Wanted: the pinion that drives a servo's output gear. It runs on a fixed, hardened pin, 1.2 mm across, and is itself turned by a steel wheel, 0.9 mm thick, fixed round its lower end.

Let z 0 be the face it stands on, which is the end of another gear on the same pin. The wheel fills z 0 to 0.9. The output gear has 31 teeth, module 0.3, 20°, shift -0.2, and lies between z 1.1 and 3.3 on an axis 6.14 mm away. A fixed ceiling is at z 3.45; leave 0.08 mm of end play. Running play on the pin should be 0.02 mm once the wheel is on, and fitting the wheel closes the bore by up to 0.008 mm. Each side gives 0.01 mm of backlash.

The stall torque is 0.19 N m, with about 140 N on the teeth, at up to 690 rpm in grease. One per servo, 20,000 servos a year.

The 6.14 mm centres suit 9 teeth with a shift of +0.7. The shift avoids undercut and brings the root circle to 2.37 mm, so about 0.57 mm of steel is left round the bore; unshifted it would be 0.36 mm. The tips are turned down to 3.6 mm to keep a land.

With 140 N on a 2.2 mm face the teeth need a hard surface, so the pinion is 16MnCr5, turned, hobbed and case-hardened, with its ends ground.

For the lowest 0.9 mm the same teeth are turned down to 3.0 mm. These stubs key the wheel, and the shoulder above them locates it. The bore is cut to 1.228 mm: the pin, 0.02 mm of play and the 0.008 mm that the wheel takes back.

The length is 3.37 mm, which leaves the 0.08 mm of end play. At the top a nose 1.9 mm across stands 0.05 mm proud, so thrust rubs near the axis and not on the tooth ends.

The part in build123d (millimetres):

```python
"""Third pinion."""

import math
from collections import namedtuple
from build123d import *

WINDOW_TOP = 18.3
MODULE = 0.3
PRESSURE_ANGLE, ROOT_R = 20, 0.1
Gear = namedtuple("Gear", "teeth shift tip_d backlash")  # backlash: this gear's share, taken off its teeth


def involute(angle):
    return math.tan(angle) - angle


THIRD_PINION = Gear(9, 0.7, 3.6, 0.01)
THIRD_COLLAR_D = 3
NOSE_D, NOSE_H, TOOTH_EDGE, BORE_EDGE = 1.9, 0.05, 0.1, 0.15
TIP_OVERRUN = 0.03  # the tooth form runs past the blank, whose turned face is the tip
CENTRE_PIN_D = 1.2
BORE_PLAY = 0.02
STEEL_CLOSURE = 0.008
FACE_GAP = 0.15
WHEEL_GAP = 0.2
END_PLAY = 0.08
FIRST_FACE, SECOND_FACE, THIRD_FACE, OUTPUT_FACE = 0.55, 0.5, 0.9, 2.2
WELL_WEB, BRIDGE_T = 0.4, 1
WELL_FLOOR = WINDOW_TOP + WELL_WEB
FIRST_Z = WELL_FLOOR + FACE_GAP
BRIDGE_UNDER = FIRST_Z + FIRST_FACE + FACE_GAP
SECOND_Z = BRIDGE_UNDER + BRIDGE_T
THIRD_Z = SECOND_Z + SECOND_FACE + WHEEL_GAP
OUTPUT_Z = THIRD_Z + THIRD_FACE + WHEEL_GAP
CEILING = OUTPUT_Z + OUTPUT_FACE + FACE_GAP
THIRD_PINION_L = CEILING - END_PLAY - THIRD_Z


def polar(radius, angle):
    return radius * math.cos(angle), radius * math.sin(angle)


def flank(gear):
    """One flank, as radius and angle from the tooth's middle: three points of the root fillet, then the involute."""
    pressure = math.radians(PRESSURE_ANGLE)
    pitch = MODULE * gear.teeth / 2
    base, root, tip = pitch * math.cos(pressure), pitch - MODULE * (1.25 - gear.shift), gear.tip_d / 2
    thick = MODULE * (math.pi / 2 + 2 * gear.shift * math.tan(pressure)) - gear.backlash
    radii = [root + ROOT_R + (tip - root - ROOT_R) * k / 6 for k in range(7)]
    side = [(r, thick / (2 * pitch) + involute(pressure) - involute(math.acos(min(1, base / r)))) for r in radii]
    return [(root + rise * ROOT_R, side[0][1] + spread * ROOT_R / root) for rise, spread in ((0, 0.9), (0.3, 0.27))] + side


def toothed(teeth, side):
    """The outline of a gear with that flank; the first tooth points along +x."""
    (root, foot), (tip, crest), step = side[0], side[-1], 2 * math.pi / teeth
    with BuildSketch() as outline:
        with BuildLine():
            for middle in (k * step for k in range(teeth)):
                for hand in (-1, 1):
                    points = [polar(r, middle + hand * a) for r, a in side]
                    if len(points) == 2:
                        Line(points)
                    else:
                        ThreePointArc(points[:3])
                        Spline(points[2:])
                ThreePointArc(polar(tip, middle - crest), polar(tip, middle), polar(tip, middle + crest))
                ThreePointArc(polar(root, middle + foot), polar(root, middle + step / 2), polar(root, middle + step - foot))
        make_face()
    return outline.sketch


def pinion_blank(gear, collar_d, collar_l, length, pin_d, closure):
    """From the collar's end to the thrust nose; the bore and the ends of the teeth have lead-ins."""
    bore, collar, tip, top = (pin_d + BORE_PLAY + closure) / 2, collar_d / 2, gear.tip_d / 2, length - NOSE_H
    return [(bore + BORE_EDGE, 0), (collar - TOOTH_EDGE, 0), (collar, TOOTH_EDGE), (collar, collar_l), (tip, collar_l), (tip, top - TOOTH_EDGE),
            (tip - TOOTH_EDGE, top), (NOSE_D / 2, top), (NOSE_D / 2, length), (bore, length), (bore, BORE_EDGE)]


THIRD_BLANK = pinion_blank(THIRD_PINION, THIRD_COLLAR_D, THIRD_FACE, THIRD_PINION_L, CENTRE_PIN_D, STEEL_CLOSURE)
blank = THIRD_BLANK
gear = THIRD_PINION

with BuildPart() as part:
    with BuildSketch(Plane.XZ):
        Polygon(blank, align=None)
    revolve(axis=Axis.Z)
    teeth = toothed(gear.teeth, flank(gear._replace(tip_d=gear.tip_d + TIP_OVERRUN)))
    extrude(teeth, amount=max(z for _, z in blank), mode=Mode.INTERSECT)

result = part.part
```
